The pan around our screw bowl needs an outer wall to catch screws that fall off the sorting rails. Heights are from the underside of the floor, angles anticlockwise from the right, seen from above.

- Floor: a disc of 331 mm diameter, 1.5 mm thick. The wall is joined to its rim for good.
- Outlet: two thin rails leave the bowl toward the front and cross the rim at 325 to 329 degrees. Their lower edge is at height 15.
- Chute: 22 mm wide, crosses the rim near 300 degrees with its underside at 78.
- Fence: 44 mm wide, hangs from the inside of the wall at 170 degrees, with its foot at height 80.

All of these shake together about 100 times a second. Hands reach over the rim to fill the bowl. The wall is the most visible surface of the feeder. Our deburring tumbler takes nothing longer than 300 mm. 200 a year.

A strip of 1.5 mm stainless 304, rolled to 334 mm outside and closed with one welded seam, fits around the floor disc. All steps of the rim are laser-cut in the flat blank, where they cost nothing extra.

The wall is 92 mm high where the fence hangs, which gives the fence's foot at 80 something to be welded to. From 286 to 316 degrees it drops to 52 to pass under the chute. From 316 to 338 it drops to 12, below the outlet rails. Over the right and rear side it is 68 high.

The blank is more than a metre long, too long to tumble. Its edges are therefore broken by 0.3 mm on both faces while it is flat, except at the seam, so that hands meet no sharp edge along the rim. The edge break alone would leave the four upper corners of the steps, at 150, 286, 316 and 338 degrees, as square points that can cut a hand that fills the bowl. Each is therefore rounded to a radius of 5 mm in the laser-cut blank. After welding, the band is lined with sprayed polyurethane.

The model, in CadQuery:

```python
"""Bowl band. Outer wall of the pan that catches what falls off the rails."""

import math

import cadquery as cq

edge_break = 0.3  # on pieces too large to tumble: plates are chamfered, and the blanks of thin sheet are brushed by hand
bowl_t, band_d, band_h = 1.5, 334, 92
corner_r = 5  # on the upper corners of the steps, where hands reach in


def shell(r, t, height, start, sweep, foot=0):
    """Rolled sheet about the z axis, from the start angle counter-clockwise."""
    return (
        cq.Workplane("XZ")
        .moveTo(r, foot)
        .rect(t, height - foot, centered=False)
        .revolve(sweep, (0, 0), (0, 1))
        .rotate((0, 0, 0), (0, 0, 1), start)
    )


def lower(height, start, sweep):
    """What to cut away to bring rolled sheet down to that height over an angle."""
    return shell(20, band_d - 20, 300, start, sweep, foot=height)


part = (
    shell(band_d / 2 - bowl_t, bowl_t, band_h, 90.05, 359.9)
    .cut(lower(68, -30, 180))
    .cut(lower(52, 286, 50))
    .cut(lower(12, 316, 22))
)

corners = []
for angle, height in ((150, band_h), (286, band_h), (316, 52), (338, 68)):
    r, a = (band_d - bowl_t) / 2, math.radians(angle)
    corner = (r * math.cos(a), r * math.sin(a), height)
    corners.append(part.edges(cq.selectors.NearestToPointSelector(corner)).val())
part = part.newObject(corners).fillet(corner_r)

# Breaks the cut edges of the sheet on both its faces, but for the welded seam
part = (
    part.faces("%CYLINDER")
    .filter(lambda face: face.Area() > 1000)
    .edges()
    .filter(lambda edge: edge.geomType() == "CIRCLE" or abs(edge.Center().x) > 1)
    .chamfer(edge_break)
)

result = part
```
